- Outer wall of a tool channel in a pocket cutlery handle; it also carries the grip's thin metal frame.
- Datum: handle centre, x along, y to the back; z = 0 is the face the tools rub on.
- The frame's skirt has an inside outline of 87.2 x 18.7 mm with round ends.
- The frame must be held under this plate's rim at (±44, 0) and on both long sides at x = -20, 4.5 and 22. Its 0.4 mm sheet must stay out of the channel.
- Three 2.6 mm pins at (±35, -2) and (0, 5.3) hold the handle together; the middle one may push 320 N sideways.
- A tool's neck passes through a frame notch 7.2 mm wide, centred on x = 13, from the front edge to y = -0.9.
- Dishwater and food acid.
- 400,000 a year, two in each product.

The frame has to hook under a plate whose underside must stay flat for the tools. So I press eight round seats upward at the rim, 0.6 mm high. The 0.4 mm sheet fits inside with 0.2 mm left before the channel. Their walls slope at 45 degrees, which a simple die can press in thin sheet.

The plate is 0.8 mm 420 stainless, stamped in a progressive die and hardened to 42 HRC against the rubbing tangs. A pin bears on it with 320 / (2.6 x 0.8) = 154 MPa, which is modest.

Its outline is 86.8 x 18.3 mm, 0.2 mm inside the skirt all round. The notch is 8.4 mm wide and runs to y = -0.3, so the frame's skirt can line it and still leave the neck its opening. The pin holes are 2.6 mm, a close fit, so the pins cannot shift.

CAD program (CadQuery, mm):

```python
"""Outer liner."""

from math import atan, cos, sin
import cadquery as cq

LENGTH, WIDTH, END_R = 88, 19.5, 9
NOTCH_X, NOTCH_W, NOTCH_END, NOTCH_R, MOUTH_R = 13, 7.2, -0.9, 1.2, 2.2
LINER_T = 0.8
SCALE_T = 0.4
SCALE_H = 2.1
LINER_INSET = SCALE_T + 0.2
CLINCH_X = (-20, 4.5, 22)
SEAT_D, SEAT_H = 5.6, 0.6
SEATS = [(s * LENGTH / 2, 0) for s in (1, -1)] + [(x, s * WIDTH / 2) for x in CLINCH_X for s in (1, -1)]
PIVOT_X, PIVOT_Y, ANCHOR_Y = 35, -2, 5.3
RIVETS = [(PIVOT_X, PIVOT_Y), (-PIVOT_X, PIVOT_Y), (0, ANCHOR_Y)]
RIVET_D = 2.6


def plan(inset, height):
    """The handle's barrel outline, drawn in by inset and extruded to height."""
    centre, r = LENGTH / 2 - END_R, END_R - inset
    lean = 2 * atan((WIDTH / 2 - END_R) / centre)
    x, y = centre + r * sin(lean), r * cos(lean)
    notch = (
        cq.Workplane("XY")
        .center(NOTCH_X, NOTCH_END + inset - WIDTH / 2)
        .rect(NOTCH_W + 2 * inset, WIDTH)
        .extrude(height)
        .edges("|Z")
        .fillet(NOTCH_R + inset)
    )
    mouth = cq.selectors.BoxSelector(
        (NOTCH_X - NOTCH_W, -WIDTH / 2, 0), (NOTCH_X + NOTCH_W, -WIDTH / 4, height)
    )
    return (
        cq.Workplane("XY")
        .moveTo(-x, y)
        .threePointArc((0, WIDTH / 2 - inset), (x, y))
        .threePointArc((centre + r, 0), (x, -y))
        .threePointArc((0, inset - WIDTH / 2), (-x, -y))
        .threePointArc((-centre - r, 0), (-x, y))
        .close()
        .extrude(height)
        .cut(notch)
        .edges("|Z")
        .edges(mouth)
        .fillet(MOUTH_R - inset)
    )


def embosses(places, top_d, height):
    """Round embosses with walls at 45 degrees, standing on z = 0."""
    cone = cq.Solid.makeCone(top_d / 2 + height, top_d / 2, height)
    return cq.Workplane("XY").pushPoints(places).eachpoint(cone)


def seated_sheet(inset):
    seats = embosses(SEATS, SEAT_D, SEAT_H)
    return (
        plan(inset, LINER_T)
        .union(seats.translate((0, 0, LINER_T)))
        .cut(seats)
        .intersect(plan(inset, SCALE_H))
    )


rivet_holes = cq.Workplane("XY").pushPoints(RIVETS).circle(RIVET_D / 2).extrude(SCALE_H)

result = seated_sheet(LINER_INSET).cut(rivet_holes)
```
